- Job: tie the four arm roots of a drone's nylon hub together and take the inward push of the arm bolts under lift.
- Datum: hub centre. The part rests on boss tops in one plane.
- Arm bolts: 5 mm shoulders on the four diagonals, at radii 100 and 147 mm.
- M3 screws and standoffs: (±82, ±34) and (±34, ±82). They must not take the push.
- The hub grows by 0.2% when damp, and the bolts move outward with it: 0.29 mm at the outer ones.
- Worst estimated load: 2,300 N inward from one bolt, for seconds.
- Keep an opening of at least 130 mm across in the middle for wiring; stay within 158 mm of the centre along the diagonals.
- 2,000 a year; damp air.

The push lies in one plane, so a flat plate is enough: 2 mm 6061-T6, laser cut and anodised. One bolt at 2,300 N bears on 2 x 5 mm, or 230 MPa, below the alloy's bearing yield of about 385.

An octagonal ring, 24 mm wide round a 148 mm opening, joins four fingers. These taper from 48 to 16 mm, as only the outer bolt's share is left at the tip.

Round holes would fight the hub's swelling. The bolt holes are therefore radial slots, 5.3 x 5.8 mm, lengthened outward only: the hub can grow, yet the bolts soon meet the inner ends under lift. The M3 slots are 3.4 x 4.2 mm and run both ways. That leaves 0.6 mm inward at a screw against 0.16 mm at a bolt, so the bolts bear first. Inside and outside corners have a 6 mm radius.

The model, in CadQuery:

```python
"""Hub brace. A top plate that ties the four arm roots together round the well, and takes the push of their bending moments"""

import math
import cadquery as cq

ARM_ANGLES = (45, 135, 225, 315)
M3_CLEAR = 3.4
STUB_BOLTS = (100, 147)
BOLT_CLEAR = 5.3
COVER_SCREWS = [(x * sx, y * sy) for x, y in ((82, 34), (34, 82)) for sx in (1, -1) for sy in (1, -1)]
BRACE_T, BRACE_BORE, BRACE_HALF, BRACE_ROOT, BRACE_TIP, BRACE_R = 2, 74, 98, 24, 8, 6
BRACE_BOLT_TRAVEL = (0, 0.5)  # radial slots: the hub swells outward along them, and the bolts push on their inner ends
BRACE_SCREW_TRAVEL = (-0.4, 0.4)  # these run inward too, so that the push stays off the M3 screws


def polygon(half_across, sides=8):
    r = half_across / math.cos(math.pi / sides)
    return [(r * math.cos((2 * k + 1) * math.pi / sides), r * math.sin((2 * k + 1) * math.pi / sides)) for k in range(sides)]


def on_arm(angle, r, side=0):
    c, s = math.cos(math.radians(angle)), math.sin(math.radians(angle))
    return (r * c - side * s, r * s + side * c)


BRACE_BOLTS = [on_arm(angle, r) for angle in ARM_ANGLES for r in STUB_BOLTS]

tip = STUB_BOLTS[1] + BRACE_TIP
finger = [(BRACE_HALF, -BRACE_ROOT), (tip, -BRACE_TIP), (tip, BRACE_TIP), (BRACE_HALF, BRACE_ROOT), *polygon(BRACE_HALF)[:1]]
# each finger brings the octagon corner that follows it; the corner between two arms comes from the second one
finger.append(polygon(BRACE_HALF)[1])

brace = (
    cq.Workplane("XY")
    .polyline([on_arm(angle, *corner) for angle in ARM_ANGLES for corner in finger]).close()
    .polyline(polygon(BRACE_BORE)).close()
    .extrude(BRACE_T)
    .edges("|Z").fillet(BRACE_R)
)

for width, places, (inner, outer) in (
    (BOLT_CLEAR, BRACE_BOLTS, BRACE_BOLT_TRAVEL),
    (M3_CLEAR, COVER_SCREWS, BRACE_SCREW_TRAVEL),
):
    for x, y in places:
        slot = (
            cq.Workplane("XY")
            .transformed(rotate=(0, 0, math.degrees(math.atan2(y, x))))
            .center(math.hypot(x, y) + (inner + outer) / 2, 0)
            .slot2D(outer - inner + width, width)
            .extrude(BRACE_T)
        )
        brace = brace.cut(slot)

result = brace
```
